- Holds the small shelf of a door switch in the front corner of a guarded press.
- Datum: top of the steel base plate, on the post's axis; x right, y rearward. An M5 screw comes up through the plate and stands 5 above it.
- The shelf's underside must be 44 high. It has one countersunk hole for an M3 x 8 screw on the axis and is 3 thick.
- Under the shelf, at x 7.75, y -7.1, sits an M2 nut on a 5 mm washer. It is held with a 4 mm open spanner whenever the switch is set.
- The guard's front wall is 21.5 ahead of the axis.
- The switch pushes with a newton or two, but a hand may knock the shelf with 50 N, and the setting must not move.
- Drops of electrolyte; alcohol.
- Yearly: 300.

A knock is the real load. On a foot 20 across, 50 N at 44 high lifts the edge with about 50 × 44 / 10 = 220 N, which a tightened M5 screw holds easily. So the post is a 20 mm bar with a flat foot and one central thread, 9 deep.

The nut under the shelf decides the upper end. It lies 10.5 from the axis, and its washer reaches in to 8, so a 20 mm post would foul it. The top 10 mm are therefore turned down to a 10 mm stem, which leaves 3 beside the washer and height for the spanner. The stem sees only 50 × 10 N mm, about 5 MPa.

The stem's face carries the shelf and has an M3 thread 6.5 deep; the screw reaches 5 into it. This screw's grip alone would not keep the shelf from turning. A 50 N knock on the shelf's front corner, 18 from the axis, twists it with 50 × 18 = 900 N mm. An M3 screw clamps with some 1300 N, which at a friction of 0.15 and a mean radius of 3.6 holds 0.15 × 1300 × 3.6 = 700 N mm, and the setting would move. So the shelf is also bonded to the stem's face with two-part epoxy when the screw is tightened; both faces are first roughened and wiped with alcohol, and the bond cures before the switch is set. The face has 69 mm² round the shelf's hole, so even without the screw the knock asks only 900 / (69 × 3.6) = 3.6 MPa of the epoxy, which holds 10 or more. Shelf and post are then replaced as one. Stainless 303, turned from bar and passivated, withstands electrolyte and alcohol without a coating. Edges of the thick part are chamfered 0.5.

CAD program (build123d, mm):

```python
"""Interlock post."""

from build123d import *

TAP_DEPTH = {3: 6.5, 4: 8, 5: 9, 6: 9, 8: 18}  # of blind threads
EDGE = 0.5
PILLAR_D = 20
PILLAR_H = 34
PILLAR_STEM_D = 10
PILLAR_STEM_H = 10
UP = (Align.CENTER, Align.CENTER, Align.MIN)

top = PILLAR_H + PILLAR_STEM_H
with BuildPart() as post:
    Cylinder(PILLAR_D / 2, PILLAR_H, align=UP)
    chamfer(post.edges().filter_by(GeomType.CIRCLE), EDGE)
    Cylinder(PILLAR_STEM_D / 2, top, align=UP)
    Hole(5 / 2, TAP_DEPTH[5])
    with Locations((0, 0, top)):
        Hole(3 / 2, TAP_DEPTH[3])  # the shelf is also bonded to this face, so that a knock can't turn it

result = post.part
```
